A survey quadcopter needs a bracket that carries a 1.1 kg camera on four rubber dampers ahead of and below its nose. Measure from the point on the centre line where the body's front face and underside would meet, but for a bevel 9 mm long and 7 mm high. The body offers two holes for 2.9 mm thread-forming screws in its underside, 29 mm back and 18 mm to each side, and two in its front face, 24 mm up and 18 mm to each side. The dampers plug into 9 mm bores. The front pair is 65 mm ahead, 60 mm to each side and 43 mm down, its axes leaning back 0.5 and inward 0.3 for each 1 of rise; the rear pair is 49 mm back, 55 mm out and 34 mm down, upright. A hard landing puts 33 N downward on one front damper. Within 30 mm of the centre line, everything more than 51 mm down belongs to a folding probe arm. We need 100 a year, for outdoor use.

Four seats at odd angles, hung from two faces, suit an open frame of rods, and at 100 a year that means printed PA12 with no tooling. Two 3 mm plates wrap the body's lower front edge, so the screws in one face are at right angles to those in the other.

Each front seat is the tip of a triangle. A 5.5 mm rod runs up to the front plate and a 5.2 mm one back to a knot just ahead of the nose and below it. Resolving 33 N along them gives about 67 N of pull and 48 N of push, so the upper rod sees 67 / 23.8 mm² = 2.8 MPa. The sideways remainder, about 3 N, bends the rods only slightly. The upper rod runs only 15° off the bore's axis, though, and that sets the height of the front posts. With a post that ends 4 mm above the point where the rods' axes meet, the bore's cut would take the upper rod's end away and leave a gap of 2.4 mm. What was left of it would merge with the lower rod's side just above the bore, so the post itself would hang on the lower rod, which would meet only about 11 mm² of its top, on one side of the bore. The load would act 6.7 mm from the middle of that patch and bend it to 33 N × 6.7 mm / 3.9 mm³ = 57 MPa, and printed PA12 breaks at about 45 MPa. So each front post rises to 16 mm; the bore ends at 8 mm, under a solid cap that takes both rods whole. The bore's end lies 4 mm to the side of the load, and the post's wall there sees 33 N / 137 mm² + 33 N × 4 mm / 362 mm³ = 0.6 MPa. Cross rods join left and right. The lower one reaches about 28 mm below the body, well above the probe's room. The seats are 16 mm posts round the 9 mm bores, and balls of 8.8 mm diameter thicken the knots where rods meet. Windows lighten both plates.

The part in OpenSCAD (millimetres):

```openscad
// Payload bracket. The nose points to +x and z is up; the point that the brief measures from is at (133, 0, -24).

$fn = 96;
eps = 0.01;

M3_CLEAR = 3.4;
BELLY = -24;
DECK = 20;
NOSE = 133;
BRACKET_Y = 27;
BRACKET_TOP = 4;
STRUT = 5.5;
BRACKET_FEET = [[104, -18], [104, 18]];
BRACKET_EARS = [[-18, 0], [18, 0]];
FRONT_SEAT = [198, 60, -67];
REAR_SEAT = [84, 55, -58];
BRACKET_KNOT = [150, 38, -50];
UP = [0, 0, 1];

top = [NOSE + 3, BRACKET_Y, BRACKET_TOP];
low = [NOSE - 4, BRACKET_Y, BELLY - 3.2];
heel = [BRACKET_FEET[0][0] - 3, BRACKET_Y, BELLY - 3.2];
middle = (top + FRONT_SEAT) / 2;

// damper seats; a solid cap on each front one takes both rods
// [spot, lean, low_end, high_end]
SEATS = [
    [FRONT_SEAT, [-0.5, -0.3, 1], -3, 16],
    [REAR_SEAT, UP, -18, 4]
];

function side_of(p, side) = [p[0], side * p[1], p[2]];

module block(x0, x1, y0, y1, z0, z1, r = 0) {
    translate([0, 0, z0])
        linear_extrude(z1 - z0)
            offset(r = r) offset(delta = -r)
                translate([x0, y0]) square([x1 - x0, y1 - y0]);
}

// Puts the origin at spot and turns +z towards way.
module aim(spot, way) {
    translate(spot)
        rotate([0, acos(way[2] / norm(way)), atan2(way[1], way[0])])
            children();
}

module rod(a, b, d) {
    aim(a, b - a) cylinder(d = d, h = norm(b - a));
}

module posts(spots, d, low, high) {
    for (p = spots)
        translate([p[0], p[1], low]) cylinder(d = d, h = high - low);
}

module plates() {
    difference() {
        union() {
            block(BRACKET_FEET[0][0] - 8, NOSE + 3, -BRACKET_Y - 3, BRACKET_Y + 3, BELLY - 3, BELLY, r = 2);
            block(NOSE, NOSE + 3, -BRACKET_Y - 3, BRACKET_Y + 3, BELLY - 1, BRACKET_TOP + 4);
        }
        block(BRACKET_FEET[0][0] + 7, NOSE - 6, -20, 20, BELLY - 4, BELLY + 1, r = 4);
        rotate([90, 0, 90])
            block(-20, 20, BELLY + 4, BRACKET_TOP - 10, NOSE - 1, NOSE + 4, r = 4);
    }
}

module side_frame() {
    difference() {
        union() {
            rod(top, FRONT_SEAT, STRUT);
            rod(low, BRACKET_KNOT, STRUT);
            rod(BRACKET_KNOT, FRONT_SEAT, STRUT - 0.3);
            rod(BRACKET_KNOT, middle, STRUT - 1.5);
            rod(top, BRACKET_KNOT, STRUT - 0.6);
            rod(BRACKET_KNOT, REAR_SEAT, STRUT + 0.6);
            rod(heel, REAR_SEAT, STRUT - 0.4);
            for (p = [BRACKET_KNOT, middle])
                translate(p) sphere(STRUT * 0.8);
            for (s = SEATS)
                aim(s[0], s[1]) posts([[0, 0]], 16, s[2], s[3]);
        }
        for (s = SEATS)
            aim(s[0], s[1]) posts([[0, 0]], 9, s[2] - 1, 8);
    }
}

difference() {
    union() {
        plates();
        side_frame();
        mirror([0, 1, 0]) side_frame();
        rod(side_of(middle, -1), middle, STRUT - 1.2);
        rod(side_of(BRACKET_KNOT, -1), BRACKET_KNOT, STRUT - 0.8);
    }
    block(80, NOSE, -40, 40, BELLY, DECK);
    posts(BRACKET_FEET, M3_CLEAR, BELLY - 3 - eps, BELLY + eps);
    rotate([90, 0, 90])
        posts(BRACKET_EARS, M3_CLEAR, NOSE - eps, NOSE + 3 + eps);
}
```
